A window in a sheet steel door is held by bars on its inside. This one runs along the top or bottom edge, and it also carries the door's lock plate and stay.

Datum: the middle of the window's horizontal edge; x along it, y away from the glass.

- The upright bars at both sides are an aluminium extrusion, 75 mm wide and 12 mm thick, with a rebate 20 mm wide and 8 mm deep for pane and foam. Their inner edges are at x = ±367 and start 2 mm from the glass opening.
- Skin screws, M5: x = ±185, y = 28.
- Lock plate: two M5 screws 44 mm apart about x = 300, y = 35. The magnet holds with 1000 N.
- Stay: two M5 screws 44 mm apart about x = 330 at the other end, y = 28.
- Left and right doors, top and bottom, should share one piece.
- Yearly need: 40.

The uprights already come from a suitable extrusion, so I saw this rail from the same 6063-T6 section. Pane, foam and inner faces then line up all round, and no second die is needed. It is drilled and tapped in a jig and anodised.

The length is 733 mm, which leaves 0.5 mm at each end between the uprights. Lock and stay threads are repeated at both ends, so one piece serves every position.

The lock decides the strength. Its 1000 N acts 115 mm beyond the nearest skin screw and bends the bar with 115 N m. At that screw, the 12 mm thick part is 55 mm wide less a 5 mm hole, so its modulus is 50 × 12² / 6 = 1200 mm³ and the stress 96 MPa. 6063-T6 bears that. All threads go right through.

CAD program (OpenSCAD, mm):

```openscad
// Door rail.

$fn = 96;

WINDOW_X = 455;
WINDOW_WIDE = 730;
WINDOW_HIGH = 1510;
PANE = 6;
GASKET = 2;
// glazing bars
BAR_WIDE = 75;
BAR_THICK = 12;
BAR_REBATE = 20;
BAR_BACK = 2;
RAIL_SCREWS_X = [WINDOW_X - 185, WINDOW_X + 185];
WINDOW_SCREW_OUT = 28;  // from the window's edge, clear of the pane
LOCK_X = 155;
LOCK_Y = 790;
ARMATURE_PITCH = 44;
STAY_X = 785;
STAY_Y = 783;
STAY_PITCH = 44;
eps = 0.01;

module drill(d, depth, seats) {
    for (p = seats)
        translate([p.x, p.y, -depth - eps])
            cylinder(d = d, h = depth + 2 * eps);
}

// inner edges of the glazing bars, from the window's middle
BAR_X = WINDOW_WIDE / 2 + BAR_BACK;
BAR_Y = WINDOW_HIGH / 2 + BAR_BACK;
BAR_SECTION = [
    [0, -PANE - GASKET],
    [0, -BAR_THICK],
    [BAR_WIDE, -BAR_THICK],
    [BAR_WIDE, 0],
    [BAR_REBATE, 0],
    [BAR_REBATE, -PANE - GASKET]
];
BAR_FILLET = 0.5;

// One extrusion for all: x outward from the bar's inner edge, which lies 2 mm
// outside the window's edge (the brief's y is x + 2 here), y along it,
// z = 0 on the door's skin.
module glazing_bar(length) {
    rotate([90, 0, 0])
        linear_extrude(height = length, center = true)
            offset(r = BAR_FILLET)
                offset(r = -2 * BAR_FILLET)
                    offset(delta = BAR_FILLET)
                        polygon(BAR_SECTION);
}

module door_rail() {
    along = [for (s = [-1, 1], k = [-1, 1]) s * (WINDOW_X - LOCK_X) + k * ARMATURE_PITCH / 2];
    difference() {
        glazing_bar(2 * BAR_X - 1);
        drill(5, BAR_THICK, [for (y = along) [LOCK_Y - BAR_Y, y]]);
        drill(5, BAR_THICK, [for (x = RAIL_SCREWS_X) [WINDOW_SCREW_OUT - BAR_BACK, x - WINDOW_X]]);
        drill(5, BAR_THICK, [for (s = [-1, 1], k = [-1, 1])
            [STAY_Y - BAR_Y, s * (STAY_X - WINDOW_X) + k * STAY_PITCH / 2]]);
    }
}

door_rail();
```
